This is the fixed part of a drone's outrunner motor; 6,000 are needed a year. It stands on a flat 19 mm wide arm and takes 11 N of upward thrust and 0.2 N m of torque. Heights are from the arm's top. Two M3 screws come up through the arm, 16 mm apart along it; a second pair 19 mm apart across it suits other mounts. The stator, bore 10 mm, is bonded on from 7.5 to 21.5 mm; its coils reach in to radius 6.6 and down to about 5 mm. Two bearings, 7.94 x 3.57 mm, carry the 3.17 mm shaft, with their facing sides at 4 and 21 mm. The rotor's 28 mm ring turns down to 4.5 mm. Three leads leave along the arm in a boot 7.5 mm wide, starting 11.2 mm from the axis. The coils need cooling air from below.

Both bearings and the stator must share one axis, so I turn the base from 6061 bar, then drill, tap and notch it on the mill and anodise it.

A 9.96 mm post carries the stator with 0.04 mm for the bond. The bearing seats are 7.98 mm for the same reason and end at shoulders round a 6.5 mm bore. That leaves a 1 mm wall round the upper bearing; the lower one sits in the flange. Below the stator the post steps out to 12 mm, which sets its height and stays inside the coils.

The flange is 4 mm thick, so the rotor ring passes 0.5 mm above it, and it gives the four M3 threads their length. Four 4 mm vents lie between the threads. The arm would cover them, so 2.3 mm deep channels in the underside lead air in from the flange's edge. A notch 9.6 mm wide lets the leads out and leaves 1.5 mm of metal beside the nearest thread.

The model, in build123d:

```python
"""Motor base."""

from build123d import *

BEARING_D = 7.94
BEARING_SEATS = (4, 21)
BOND = 0.04  # room for retaining compound or epoxy in a bonded seat
BEARING_SEAT_D = BEARING_D + BOND
FOOT_D, FOOT_H, FLANGE_D, FLANGE_T = 24.6, 2.5, 27.5, 4
MOUNT_X, MOUNT_Y = 16, 19  # standard 16 x 19 M3 motor pattern
BASE_VENT_D, BASE_VENT_R = 4, 9
INTAKE_W, INTAKE_H, INTAKE_R = 8, 2.3, 12
LEAD_NOTCH_X = 11
LEAD_NOTCH_W = 9.6
NOTCH_CORNER = 1.2
STATOR_BORE = 10
STATOR_Z = (7.5, 21.5)
POST_TOP, SHOULDER_D, BASE_BORE = 24.5, 12, 6.5  # the bearing tube
STATOR_SEAT = STATOR_BORE - BOND


def half_section(points):
    """A sketch through points (radius, z), to revolve about z."""
    with BuildSketch(Plane.XZ) as section:
        with BuildLine():
            Polyline(points, close=True)
        make_face()
    return section.sketch


seat, post = BEARING_SEAT_D / 2, STATOR_SEAT / 2
with BuildPart() as base:
    revolve(half_section([
        (seat + 0.3, 0), (FOOT_D / 2, 0), (FLANGE_D / 2, FOOT_H), (FLANGE_D / 2, FLANGE_T), (SHOULDER_D / 2, FLANGE_T), (SHOULDER_D / 2, STATOR_Z[0]),
        (post, STATOR_Z[0]), (post, POST_TOP - 0.3), (post - 0.3, POST_TOP), (seat + 0.3, POST_TOP), (seat, POST_TOP - 0.3), (seat, BEARING_SEATS[1]),
        (BASE_BORE / 2, BEARING_SEATS[1]), (BASE_BORE / 2, BEARING_SEATS[0]), (seat, BEARING_SEATS[0]), (seat, 0.3)]), Axis.Z)
    with Locations((MOUNT_X / 2, 0), (-MOUNT_X / 2, 0), (0, MOUNT_Y / 2), (0, -MOUNT_Y / 2)):
        Hole(1.5)
    with PolarLocations(BASE_VENT_R, 4, 45):
        Hole(BASE_VENT_D / 2)
    with BuildSketch():  # intakes lead air over the arm to the vents
        with PolarLocations(INTAKE_R + INTAKE_W / 2, 4, 45):
            SlotCenterToCenter(INTAKE_W, INTAKE_W)
    extrude(amount=INTAKE_H, mode=Mode.SUBTRACT)
    with BuildSketch():
        with Locations((-LEAD_NOTCH_X - 4, 0)):
            RectangleRounded(8, LEAD_NOTCH_W, NOTCH_CORNER)
    extrude(amount=FLANGE_T, mode=Mode.SUBTRACT)

result = base.part
```
